- One of two feet under an 89.5 kg inverter, for standing it on the ground before it is hung. It also serves as a carrying handle for a gloved hand.
- Datums: the housing's underside, right side and rear face.
- The housing is thin sheet. Its lower edge is rounded to a 55 mm radius, and the floor is flat further in.
- Blind M6 threads in the floor: 66 mm in from the side, and 20, 64 and 108 mm ahead of the rear face.
- Cable glands hang 64 mm below the floor and mustn't touch the ground.
- Room: up to 100 mm in from the side, no further out than the side, from 158 mm ahead of the rear face to 180 mm behind it.
- Loads: a hard set-down at 3 g, 89.5 × 9.81 × 3 / 2 = 1.3 kN; lifting by four people, 220 N.
- Outdoors, -25 to 50 °C.
- 20,000 a year.

The load comes up under the housing's rounded edge, while the screws sit in the flat floor about 40 mm further in. If the flange alone joined the two, a set-down would lever on the screws and the thin floor. So five ribs, shaped to the 55 mm radius, cradle the edge and take the weight. The last one lies under the back plate. The screw holes are 7 mm, so the foot can be pushed home against the housing before the M6 screws are tightened.

Ribs, flange and handle come out of one die in A380, powder coated. Cores leave walls of about 3 mm.

The foot is 92 mm high, which keeps the glands 28 mm off the ground. It reaches 96 mm behind the housing's rear face, to support what hangs there.

The handle is a bar 12 mm high with a window of 170 × 34 mm above it and 25 mm free below, so gloved fingers close round it. But its core leaves it open below, so the 220 N bears on the fingers through two rims 3.7 mm wide. Sharp edges there would press into the fingers, so all four are rounded to 1.5 mm, along 153 mm of the window's 170; the rounding fades out just before the legs. It takes 7% off the bar's section modulus. I estimate 97 MPa in the foot at a 3 g set-down, or 104 if the peak lies in the bar, against a yield of 160. That needs a test.

The model, in FreeCAD:

```python
"""Foot right."""

import math

import FreeCAD as App
import Part
from FreeCAD import Vector


def grid(columns, rows):
    return [(a, b) for b in rows for a in columns]


def row(count, pitch, middle=0):
    return [middle + (k - (count - 1) / 2) * pitch for k in range(count)]


DRAFT, MOULD_DRAFT, SEAT_DRAFT, CAST_R, RIB_R = 1.5, 1, 0.6, 0.8, 1.5
MID_Z = 432
CASE_W = 888
CASE_H = 680
CASE_R = 55
BACK_Y = 180
CASE_X = CASE_W / 2
FLOOR_Z = MID_Z - CASE_H / 2
FOOT_X, FOOT_W, FOOT_Y, FOOT_NOSE, FOOT_CHAMFER = 402, 32, (49, 276), 9, 15
FOOT_OUTLINE = [(48, 0, 3), (73, 0, 3), (75, 25, 10), (256, 25, 6), (258, 0, 3), (276, 0, 3), (276, 62, 6), (260, FLOOR_Z, 6), (48, FLOOR_Z, 3)]
FOOT_WINDOW = [(86, 37, 10), (256, 37, 10), (256, 60, 6), (242, 71, 6), (86, 71, 10)]
FOOT_RIB_AT, FOOT_SHOULDER_Z = (253, 54), 80
FOOT_T, FOOT_ROOF, FOOT_NOSE_CORE, FOOT_CORES = 3, 3.5, (52, 60, 70.5), [((261, 273), 23), ((85, 254.5), 34)]
FOOT_ARCH = [(73, 24, 2), (83, 30, 2), (83, 74, 13), (243, 74, 8), (260, 62, 8), (256.5, 26, 2), (273, 26, 2), (273, 61, 3), (259, 86.5, 3), (73, 86.5, 2)]
FOOT_FLANGE_X, FOOT_FLANGE_Y, FOOT_FLANGE_T, FOOT_FLANGE_ROOT, FOOT_SCREWS = 366, (60, BACK_Y), 5, 5.2, grid([378], [72, 116, 160])
FOOT_SADDLE, FOOT_SADDLE_T, FOOT_SADDLE_YS, FOOT_HOLE = (1, 16), 4, row(5, 27, 123), 7  # the holes' play lets the saddle be pushed home
FOOT_RUN_OUT = (20, 44)  # the flange tapers into the overhanging arch
FOOT_RIM_R, FOOT_RIM_Y, FOOT_RIM_FADE, FOOT_RIM_PLAY = 1.5, (93, 246), (4, 10), 0.02  # the fade's length and angle; the play keeps the cut off the rims' flat faces
ACROSS = {
    "x": (App.Rotation(Vector(1, 1, 1), 120), 1),
    "y": (App.Rotation(Vector(1, 0, 0), 90), -1),
    "z": (App.Rotation(), 1),
}


def outline(corners, z=0, inset=0):
    """The edges of an anticlockwise polygon, its sides moved inwards by the inset; a corner's third value is its radius."""
    points = [Vector(c[0], c[1], z) for c in corners]
    arcs = []
    for k, point in enumerate(points):
        before = (point - points[k - 1]).normalize()
        after = (points[(k + 1) % len(points)] - point).normalize()
        first, last = [Vector(-d.y, d.x, 0) for d in (before, after)]
        diagonal = (first + last) * (1 / (1 + first.dot(last)))
        radius = corners[k][2] if len(corners[k]) > 2 else 0
        if radius:
            radius = math.copysign(radius, before.cross(after).z)  # negative in an inner corner
            centre = point + diagonal * radius
            middle = Vector(diagonal).normalize()
            arcs.append([centre - d * (radius - inset) for d in (first, middle, last)])
        else:
            arcs.append([point + diagonal * inset])
    edges = []
    for k, arc in enumerate(arcs):
        edges.append(Part.LineSegment(arcs[k - 1][-1], arc[0]).toShape())
        if len(arc) == 3:
            edges.append(Part.Arc(*arc).toShape())
    return edges


def pad(corners, start, end, along="z", draft=0):
    """Extrudes a polygon along an axis, narrowing from start by the draft. Polygons across x are in (y, z), across y in (x, z)."""
    rotation, way = ACROSS[along]
    low = outline(corners, way * start)
    high = outline(corners, way * end, abs(end - start) * math.tan(math.radians(draft)))
    faces = [Part.Face(Part.Wire(low)), Part.Face(Part.Wire(high))]
    for a, b in zip(low, high):
        a0, a1 = [v.Point for v in a.Vertexes]
        b0, b1 = [v.Point for v in b.Vertexes]
        if isinstance(a.Curve, Part.Circle):
            angle = math.degrees(a.LastParameter - a.FirstParameter)
            faces.append(Part.LineSegment(a0, b0).toShape().revolve(a.Curve.Center, a.Curve.Axis, angle))
        else:
            faces.append(Part.Face(Part.makePolygon([a0, a1, b1, b0, a0])))
    solid = Part.Solid(Part.Shell(faces))
    if solid.Volume < 0:
        solid.reverse()
    solid.Placement = App.Placement(Vector(0, 0, 0), rotation)
    return solid


def between(across, up, radius=0):
    """A rectangle between two values each way."""
    return [(across[0], up[0], radius), (across[1], up[0], radius), (across[1], up[1], radius), (across[0], up[1], radius)]


def foot_shoulder(drop=0):
    """What the slope along the foot's top takes away."""
    corners = [(FOOT_W - FOOT_CHAMFER, FLOOR_Z - drop), (FOOT_W, FOOT_SHOULDER_Z - drop), (FOOT_W, FLOOR_Z - drop)]
    return pad(corners, *FOOT_Y, "y")


def foot_hollows():
    """In the legs and the handle, open below, and in the arch over the window, open to the inner side."""
    across, (tip, cheek, heel) = (FOOT_T, FOOT_W - FOOT_T), FOOT_NOSE_CORE
    nose = pad([(across[0], cheek, 3), (FOOT_W / 2, tip, 8), (across[1], cheek, 3), (across[1], heel, 2.5), (across[0], heel, 2.5)], 0, FLOOR_Z - FOOT_ROOF, draft=MOULD_DRAFT)
    below = [nose.cut(foot_shoulder(FOOT_ROOF))]
    for ends, top in FOOT_CORES:
        below.append(pad(between(across, ends, 3), 0, top, draft=DRAFT))
    # all edges away from the open side
    hollows = [core.makeFillet(CAST_R, [e for e in core.Edges if e.BoundBox.ZMin > 1]) for core in below]
    arch = pad(FOOT_ARCH, 0, across[1], "x", DRAFT).cut(foot_shoulder(FOOT_ROOF))
    hollows.append(arch.makeFillet(CAST_R, [e for e in arch.Edges if e.BoundBox.XMin > 1]))
    return hollows


def rim_rounding():
    """What rounds the edges of the two rims under the handle, on which the fingers bear; it fades out before the legs."""
    under, top = FOOT_OUTLINE[2][1] - FOOT_RIM_PLAY, FOOT_OUTLINE[2][1] + 5
    slope, lean = [math.tan(math.radians(draft)) for draft in (MOULD_DRAFT, DRAFT)]

    def inner(z):
        """From the foot's side to the channel, at this height."""
        return FOOT_T + z * lean + FOOT_RIM_PLAY

    def edge(x):
        return x, under + x * slope, FOOT_RIM_R

    left, right = -FOOT_RIM_PLAY, FOOT_W + FOOT_RIM_PLAY
    section = [(-3, under - 3), (FOOT_W + 3, under - 3), (FOOT_W + 3, top),
               (right, top), edge(right), edge(FOOT_W - inner(under + FOOT_W * slope)), (FOOT_W - inner(top), top),
               (inner(top), top), edge(inner(under)), edge(left), (left, top), (-3, top)]
    (start, end), (length, angle) = FOOT_RIM_Y, FOOT_RIM_FADE
    rounding = pad(section, start, end, "y")
    for y, way in ((start, -1), (end, 1)):
        rounding = rounding.fuse(pad(section, y, y + way * length, "y", angle))
    return rounding


def make_foot_right():
    """A hollow foot that is a handle too. x = 0 is the inner face of its legs, 42 mm in from the housing's right side; z = 0 is the ground, 92 mm below the housing's underside.
    y runs backward, and the housing's rear face is at y = 180."""
    nose, seat, edge, tail = FOOT_Y[0], FLOOR_Z - FOOT_FLANGE_T, FOOT_FLANGE_X - FOOT_X, FOOT_FLANGE_Y[1] + FOOT_RUN_OUT[1]
    part = pad(FOOT_OUTLINE, 0, FOOT_W, "x", MOULD_DRAFT)
    part = part.cut(pad(FOOT_WINDOW, FOOT_W, 0, "x", MOULD_DRAFT))

    # the rib in the window, rounded where it runs into the window's end
    rib_y, rib_z = FOOT_RIB_AT
    rib = pad(between(row(2, 14, rib_y), row(2, 3.4, rib_z)), 0, FOOT_W - 2, "x", MOULD_DRAFT)
    part = part.fuse(rib).removeSplitter()
    wall_y = FOOT_WINDOW[1][0]
    corners = []
    for e in part.Edges:
        c = e.CenterOfMass
        if abs(c.x - (FOOT_W - 2) / 2) < 1 and abs(c.y - wall_y) < 1 and abs(c.z - rib_z) < 2:
            corners.append(e)
    part = part.makeFillet(RIB_R, corners)

    part = part.cut(pad([(0, nose - 5), (FOOT_W, nose - 5), (FOOT_W, nose + FOOT_NOSE), (FOOT_W / 2, nose - 1, 12), (0, nose + FOOT_NOSE)], 0, FLOOR_Z))
    part = part.cut(foot_shoulder())

    flange = pad(between((FOOT_FLANGE_Y[0], tail), row(2, 2 * FOOT_FLANGE_ROOT, FLOOR_Z), 2), 0, edge, "x", SEAT_DRAFT)
    flange = flange.cut(Part.makeBox(100, 300, 20, Vector(-50, 0, FLOOR_Z)))
    flange = flange.cut(pad([(edge, BACK_Y), (-FOOT_RUN_OUT[0], BACK_Y, 10), (-1, tail), (edge, tail)], FLOOR_Z, seat - 1))
    part = part.fuse(flange).removeSplitter()

    case_corner = Part.makeCylinder(CASE_R, FOOT_Y[1] - FOOT_Y[0], Vector(CASE_X - CASE_R - FOOT_X, FOOT_Y[0], FLOOR_Z + CASE_R), Vector(0, 1, 0))
    for y in FOOT_SADDLE_YS:  # these ribs cradle the housing's corner over the toes, the last under the back plate; the screws only keep the foot on
        rib = pad(between(FOOT_SADDLE, row(2, FOOT_SADDLE_T, y), RIB_R), FLOOR_Z - 1, FLOOR_Z + CASE_R / 4, draft=DRAFT)
        part = part.fuse(rib.cut(case_corner)).removeSplitter()
        root = []
        for e in part.Edges:
            c = e.CenterOfMass
            if FOOT_SADDLE[0] - 0.1 < c.x < FOOT_SADDLE[1] + 0.1 and abs(c.y - y) < FOOT_SADDLE_T / 2 + 0.1 and abs(c.z - FLOOR_Z) < 0.5:
                root.append(e)
        part = part.makeFillet(CAST_R, root)

    for x, y in FOOT_SCREWS:
        part = part.cut(Part.makeCylinder(FOOT_HOLE / 2, FOOT_FLANGE_T, Vector(x - FOOT_X, y, seat)))
    for hollow in foot_hollows():
        part = part.cut(hollow)
    part = part.cut(rim_rounding())
    return max(part.Solids, key=lambda solid: solid.Volume)


result = make_foot_right()
Part.show(result)
```
